Shelf runners in an incubator hook into uprights on the side walls. This part holds the runners' rear ends, left or right alike, and comes out without tools.

Heights are from the chamber floor, distances from the side wall; mm.

- Pin at height 553: neck 5 across, head 9 across, its underside 3.1 from the wall.
- Stud at height 30: shoulder 1.7 from the wall, 5 mm neck, then M4 for a thumb nut 16 across.
- Runners' backs bear 23 from the wall. Each has a hook 1.5 thick: a neck 7 high with a barb 5 lower behind it. It goes in raised, drops, then slides 6 sideways.
- Twelve levels, 39 apart; the lowest neck rests at height 62.
- Three evenly loaded shelves press down with 145 N. One drawn shelf, loaded at its front, lifts its hook with 20 N.
- 37 °C and humid; 180 °C; 70% ethanol.
- 2,000 a year.

The awkward load is upward: a drawn shelf lifts its rear hook with 20 N, more than the upright's own weight of about 3 N. Two features answer it.

Each runner slot is L-shaped. The hook, 12 mm high in all, enters an opening 15 mm high and slides under a roof that leaves 0.4 mm above its neck. At the foot, a slot takes the stud, where the thumb nut holds the upright down. Only the wall-side leg runs that low, so fingers can reach the nut.

The upright hangs from the upper pin by a keyhole: 10 mm passes the 9 mm head, and a 5.4 mm slot drops over the neck. Three full shelves press there with 145/(5 x 1.21) = 24 MPa, little for 304 stainless steel.

The section is a channel 21.3 mm deep, which spans from the wall fixings to the runners' backs. It is laser cut and folded from 1.21 mm sheet. Turned half round, the same piece serves the other wall.

CAD program (CadQuery, mm):

```python
"""Rear upright. A drawn shelf pulls it up: the rear hook slides under a roof, and a thumb nut holds the upright's foot.

Y points up, and y = 0 is 300 above the chamber floor. The runners' backs bear on z = 0; the side wall is at z = -23.
"""

import cadquery as cq

T = 1.21
MEDIUM = 1.52
CW = 470
SHELF_W = 418
SHELF_Z = -246
RACK_X = SHELF_W / 2 + 1.5 + MEDIUM
RACK_PITCH = 39
RACK_PINS = (-270, 253)
HOOK_Z = 8
HOOK_SLOT = 15
HOOK_NECK = 7
HOOK_SHIFT = 6
HOOK_SEAT = (-2, 2)
HOOK_ENTRY, HOOK_WAY = [x + HOOK_SHIFT for x in HOOK_SEAT], (HOOK_SEAT[0], HOOK_SEAT[1] + HOOK_SHIFT)
UPRIGHT_W, UPRIGHT_D, UPRIGHT_WEB, UPRIGHT_LEG = 26, CW / 2 - RACK_X - 1.7, -10, 7.5


def upright(foot, slot):
    """A channel: one leg has a row of slots, each of two rectangles, for the runners; the other hangs close to the wall."""
    high = RACK_PINS[1]
    p = (
        cq.Workplane("XZ", origin=(0, foot, 0))
        .polyline([
            (UPRIGHT_WEB + UPRIGHT_W, 0),
            (UPRIGHT_WEB, 0),
            (UPRIGHT_WEB, -UPRIGHT_D),
            (UPRIGHT_LEG, -UPRIGHT_D),
            (UPRIGHT_LEG, T - UPRIGHT_D),
            (UPRIGHT_WEB + T, T - UPRIGHT_D),
            (UPRIGHT_WEB + T, -T),
            (UPRIGHT_WEB + UPRIGHT_W, -T),
        ])
        .close()
        .extrude(-(high + 15 - foot))
        .edges("|Y").edges(">>X[1]").fillet(T)
        .edges("|Y").edges("<X").fillet(2 * T)
    )
    rows = [SHELF_Z + HOOK_Z + k * RACK_PITCH for k in range(12)]
    for x, y in slot:
        p = p.cut(
            cq.Workplane("XY")
            .pushPoints([(x[0], row + y[0]) for row in rows])
            .rect(x[1] - x[0], y[1] - y[0], centered=False)
            .extrude(-T)
        )
    p = p.cut(pin_slot(high - 5.2, 10))
    return p.cut(cq.Workplane("XY", origin=(0, high - 10, -UPRIGHT_D)).circle(10 / 2).extrude(T))  # keyhole


def pin_slot(at, length):
    return cq.Workplane("XY", origin=(0, at, -UPRIGHT_D)).slot2D(length + 5.4, 5.4, 90).extrude(T)


foot_tab = (
    cq.Workplane("XY", origin=(UPRIGHT_WEB + 2 * T, RACK_PINS[0] - 8, -UPRIGHT_D))
    .box(UPRIGHT_LEG - UPRIGHT_WEB - 2 * T, SHELF_Z - RACK_PINS[0] + 8, T, centered=False)
)

result = (
    upright(SHELF_Z - 6, [(HOOK_WAY, (0, HOOK_NECK + 0.4)), (HOOK_ENTRY, (0, HOOK_SLOT))])
    .union(foot_tab)
    .cut(pin_slot(RACK_PINS[0], 1.5))
)
```
